- Locks a slide-on battery in its tool until one finger, with at most 20 N, frees it.
- Datum (mm): x from the centre towards the contacts, z from the underside.
- Tool: slides in from +x over a deck at z 43 and must push the catch down itself. Its pocket, 34 wide and 5.5 deep, then pulls towards +x at x -26.4 with 100 N.
- Deck: slot x -26.65 to -17.75, 33.7 wide. A strip ahead of it, underside z 42.5, stops upward travel.
- Finger opening: ahead of x -34, open to the nose, 30.5 to 33.7 wide.
- Guides: channels 2.6 wide at x -30.5, out to y ±19.1; slides facing the nose at x -49.45, y ±9.5 to ±11.2, tops z 19.9.
- Lower stops: z 23.5 at y ±15.6.
- Spring: 7 outside, 0.6 wire, x -28.95, pushes up at z 40.7 with 4.5 to 7.7 N.
- Dust; 200,000 a year.

Acetal slides dry on the housing's plastic and is tough enough for the hook. Pad, hook and guides are one straight-pull moulding, hollowed to 1.8 walls.

- **Stroke:** the underside rests at z 29.5, so the stops allow 6. The hook rises 5 above the deck and sinks 1 below it.
- **Hook:** 33 wide, with an upright front for the pocket and a ramp of about 43° for the incoming tool. Its rear bears on the slot's edge. A pull at the tip, taken by the front wall alone, gives 100 x 5 / (33 x 1.8² / 6) = 28 MPa.
- **Against cocking:** ribs 2 thick run in the channels. Two runners reach down to z 16.5 and bear on the slides when the finger pushes inward.
- **Pad:** sloped and ribbed for grip. With the spring of 4.5 to 7.7 N I estimate 10 to 19.5 N for most pushes, but 30 N square to the steep lowest ribs, which misses the limit by 10 N. I therefore ask the spring's designer for 2.6 to 4.5 N: about 14 working coils instead of 8, with the same wire, outside and free length. Most pushes then take 5.8 to 11.4 N, and the worst 30 x 4.5 / 7.7 = 17.5 N. The coils close up to about 9.6, and the full stroke leaves them 12.7. The latch weighs only 0.09 N, so 2.6 N still lifts it.
- **Spring:** a crossed peg 5.5 wide centres it.

The part in CadQuery (millimetres):

```python
"""Latch."""

import cadquery as cq

WALL = 2
RIB = 1.2
DRAFT = 0.7
PITCH = 19.3
DECK = 43
CROWN = 44.5
SCREW_X = 1.5 * PITCH
PAD_FRONT, PAD_BACK, PAD_LOW, PAD_TOP, PAD_HALF, SILL = -54, -35, 26.6, 49.7, (14.9, 16.6), 21
PAD_FACE = [(-54.3, PAD_LOW - 1), (-53.2, 33, 10), (-47.8, 39.2, 30), (-39.3, 45.9, 3), (-37.8, PAD_TOP, 1)]
GRIP = [(-39.8, 40.8), (-43, 38.7), (-45.7, 36.2), (-48.1, 33.2), (-50.3, 29.5)]  # valleys between the thumb ribs
HOOK_FRONT, HOOK_BACK, HOOK_TOP = -26.4, -18, DECK + 5
BRIDGE, LATCH_LOW, LATCH_WALL, GUIDE_X, GUIDE_T, GUIDE_Y = CROWN - WALL, 29.5, 1.8, -30.5, 2, 18.8
SPRING_X = -SCREW_X
SPRING_D = 7
SPRING_WIRE = 0.6
SPRING_PEG = SPRING_D - 2 * SPRING_WIRE - 0.3
RAMP_FOOT = DECK - 0.4
SKIRT_LOW = 20.1
RUNNER_X = -49.6
RUNNER_Y = (9.6, 11.2)
RUNNER_LOW = 16.5
SLIDE_BACK = -45


def outline(corners):
    """A polygon of (u, v) or (u, v, radius)."""
    shape = cq.Sketch().polygon([c[:2] for c in [*corners, corners[0]]])
    for u, v, radius in (c for c in corners if len(c) > 2):
        shape = shape.reset().vertices(cq.selectors.NearestToPointSelector((u, v, 0))).fillet(radius)
    return shape


def both_sides(half):
    """Corners on the +y side, and their mirror images."""
    return [*((u, -v, *r) for u, v, *r in half), *reversed(half)]


def box(u0, u1, v0, v1):
    return [(u0, v0), (u1, v0), (u1, v1), (u0, v1)]


def prism(corners, plane, start, end, draft=0):
    """An outline drawn from start to end along the plane's normal, narrowing by the draft."""
    return cq.Workplane(plane).workplane(offset=start).placeSketch(outline(corners)).extrude(end - start, taper=draft)


def upright(corners, start, end, draft=DRAFT):
    solid = prism(corners, "XY", start, start + abs(end - start), draft)
    return solid if end > start else solid.mirror("XY", (0, 0, start))


def across(corners, half=70):
    return prism(corners, "XZ", -half, half)


def cross_peg(width, start, end, lead):
    """Two crossed ribs on the spring's axis, with a pointed end that finds the spring."""
    along, athwart = (
        upright(box(SPRING_X - dx, SPRING_X + dx, -dy, dy), start, end)
        for dx, dy in ((width / 2, RIB / 2), (RIB / 2, width / 2))
    )
    peg = along.union(athwart)
    return peg.faces("<Z").edges().filter(lambda edge: edge.Length() < RIB).chamfer(lead)


def pad_plan(grow=0):
    return both_sides([(PAD_FRONT - grow, PAD_HALF[0] + grow, 4 + grow), (PAD_BACK, PAD_HALF[1] + grow)])


def pad_front(low):
    """The U that the pad shows to the front."""
    return [(-PAD_HALF[0], low, 6), (PAD_HALF[0], low, 6), (PAD_HALF[0] + 0.8, 60), (-PAD_HALF[0] - 0.8, 60)]


def under_latch_rim():
    """What lies under the rim of the pad and under the latch's body."""
    under = across([(-90, -5), (-90, PAD_LOW), (-51.8, PAD_LOW), (-50.8, 32), (-46.3, 37.7), (-38.6, 43.3), (PAD_BACK - 1, 43.3), (PAD_BACK - 0.2, LATCH_LOW), (20, LATCH_LOW), (20, -5)])
    front = upright(box(-90, -47.5, -50, 50), 0, PAD_LOW + 5, 3).cut(prism(pad_front(PAD_LOW), "YZ", -90, -40))
    return under.union(front)


def latch_dish():
    dish = cq.Workplane("XZ", origin=(0, 20, 0)).moveTo(*GRIP[0])
    for valley in GRIP[1:]:
        dish = dish.sagittaArc(valley, -0.5)
    dish = dish.lineTo(-50.8, PAD_LOW).lineTo(-60, PAD_LOW).lineTo(-60, 52).lineTo(-38.3, 52).close().extrude(40)
    return dish.intersect(prism([(-12.6, PAD_LOW + 2, 4.5), (12.6, PAD_LOW + 2, 4.5), (15.2, 52), (-15.2, 52)], "YZ", -60, -30))


def latch_hollow():
    roof, front = BRIDGE - LATCH_WALL, PAD_FRONT + 0.8 + LATCH_WALL
    return (
        across([(front - 1, 15), (front - 1, PAD_LOW), (-49.3, PAD_LOW + 0.3), (-46.5, 32.3), (-44.3, 34.9), (-41.8, 37.2), (-38.3, 39.4), (-37.7, 45.5), (-36.6, 45.5), (-36.4, roof),
                (HOOK_FRONT + LATCH_WALL, roof), (HOOK_FRONT + LATCH_WALL + 0.1, HOOK_TOP - 3), (HOOK_BACK - LATCH_WALL - 0.1, DECK - 1.5), (HOOK_BACK - LATCH_WALL + 0.2, 15)])
        .intersect(upright(both_sides([(front, 12.4, 2), (PAD_BACK - 1, 14), (PAD_BACK + 3, PAD_HALF[1] - LATCH_WALL), (HOOK_BACK, PAD_HALF[1] - LATCH_WALL)]), 15, HOOK_TOP, 0.6))
        .cut(cross_peg(SPRING_PEG, roof, roof - 5, 1))
    )


pad = (
    across([*PAD_FACE, (0, PAD_TOP), (0, PAD_LOW - 1)])
    .intersect(upright(pad_plan(0.05), PAD_LOW - 1, PAD_TOP + 1, 0.6))
    .edges()
    .filter(lambda edge: edge.geomType() != "LINE" and edge.Center().z > PAD_LOW + 3)
    .fillet(0.6)
    .intersect(prism([(-20, 20), (20, 20), (PAD_HALF[1] - 0.6, PAD_TOP - 0.1, 3.5), (0.6 - PAD_HALF[1], PAD_TOP - 0.1, 3.5)], "YZ", -60, -30))
)

# body and hook
body = (
    across([(PAD_BACK - 2, LATCH_LOW), (PAD_BACK - 2, BRIDGE), (HOOK_FRONT, BRIDGE), (HOOK_FRONT + 0.1, HOOK_TOP, 0.4), (HOOK_FRONT + 2.6, HOOK_TOP, 0.8), (HOOK_BACK, RAMP_FOOT), (HOOK_BACK + 0.15, LATCH_LOW)])
    .intersect(upright(box(PAD_BACK - 3, 0, -PAD_HALF[1] - 0.1, PAD_HALF[1] + 0.1), LATCH_LOW, HOOK_TOP + 1, 0.6))
    .cut(across([(HOOK_FRONT + 1.2, HOOK_TOP), (HOOK_BACK - 0.8, RAMP_FOOT), (HOOK_BACK + 1, RAMP_FOOT), (HOOK_BACK + 1, HOOK_TOP)], PAD_HALF[1] - 2.5))
    .union(upright(box(GUIDE_X - GUIDE_T / 2, GUIDE_X + GUIDE_T / 2, -GUIDE_Y, GUIDE_Y), LATCH_LOW, BRIDGE, 0.6))
)

under = under_latch_rim()

skirt = (
    upright(pad_plan(-0.6), CROWN, SKIRT_LOW, 0.6)
    .intersect(under)
    .cut(across([(-51, SILL - 2), (SLIDE_BACK - 1, LATCH_LOW), (-30, LATCH_LOW), (-30, SILL - 2)]))
)

# runners: they take the thumb's inward push, so that the latch cannot cock
runner = upright(box(PAD_FRONT + 2, RUNNER_X, *RUNNER_Y), PAD_LOW + 1, RUNNER_LOW, 0.6).faces("<Z").edges().chamfer(0.4)

result = (
    pad.union(body)
    .cut(under)
    .union(skirt)
    .cut(latch_dish())
    .cut(latch_hollow())
    .union(runner)
    .union(runner.mirror("XZ"))
)
```
